Between a drone's plug-in arm joint and its motor mount runs a plain beam, which also carries the wires. Design that beam.

Datum: the outer face of the joint's flange, x outward.

- The joint's tail is 37.7 mm in diameter and reaches from x = 0 to 46.
- A loose collar rides on the tail. Its lip covers x = 0 to 2 when tight and must slide out 6 mm, but never come off. Its skirt has a bore of 40.4 mm.
- The motor mount has a plug 37.6 mm in diameter and 40 mm long, behind a 40 mm shoulder at x = 239.
- Horizontal 3 mm cross pins at x = 31 and x = 216 set the motor upright, so their holes must agree.
- The rotor lifts 67 N at x = 309.
- Outdoors. 360 a year.

Both plugs and the collar's skirt suit a stock 40 × 1 mm tube, so I saw it from 6061-T6, drill and ream it in a jig, and paint it.

The tube works alone beyond the joint's tail, where the moment is 67 N × 263 mm = 17.6 N m. On a modulus of 1,165 mm³ that is 15 MPa, and the motor rises only about 0.25 mm over that length. A thicker wall would add mass for nothing.

It starts at x = 8. That gives the collar's lip exactly its 6 mm of travel and then stops it, so the tube's end keeps the collar on without another part. It ends on the shoulder at x = 239, which makes it 231 mm long.

Each pin hole is 3.02 mm, 23 mm from its end. One jig holds both in one plane. They run sideways, through the walls that vertical bending stresses least.

The part in build123d (millimetres):

```python
"""Arm tube. z runs outward from its inner end, which lies at x = 8; y is level.

ARM_START and ARM_END count from the aircraft's centre, 291 mm inboard of x = 0.
"""

from build123d import *

DOWEL_HOLE = 3.02  # reamed, for the dowels that keep the motors upright
TUBE_D = 40
TUBE_WALL = 1
ARM_START = 299
ARM_END = 530
ARM_PIN_IN = 23
UP = (Align.CENTER, Align.CENTER, Align.MIN)
CUT = Mode.SUBTRACT


def tube(diameter, wall, length):
    with BuildPart() as part:
        Cylinder(diameter / 2, length, align=UP)
        Hole(diameter / 2 - wall)
    return part.part


length = ARM_END - ARM_START
with BuildPart() as arm:
    add(tube(TUBE_D, TUBE_WALL, length))
    with Locations((0, 0, ARM_PIN_IN), (0, 0, length - ARM_PIN_IN)):
        Cylinder(DOWEL_HOLE / 2, 2 * TUBE_D, rotation=(90, 0, 0), mode=CUT)

result = arm.part
```
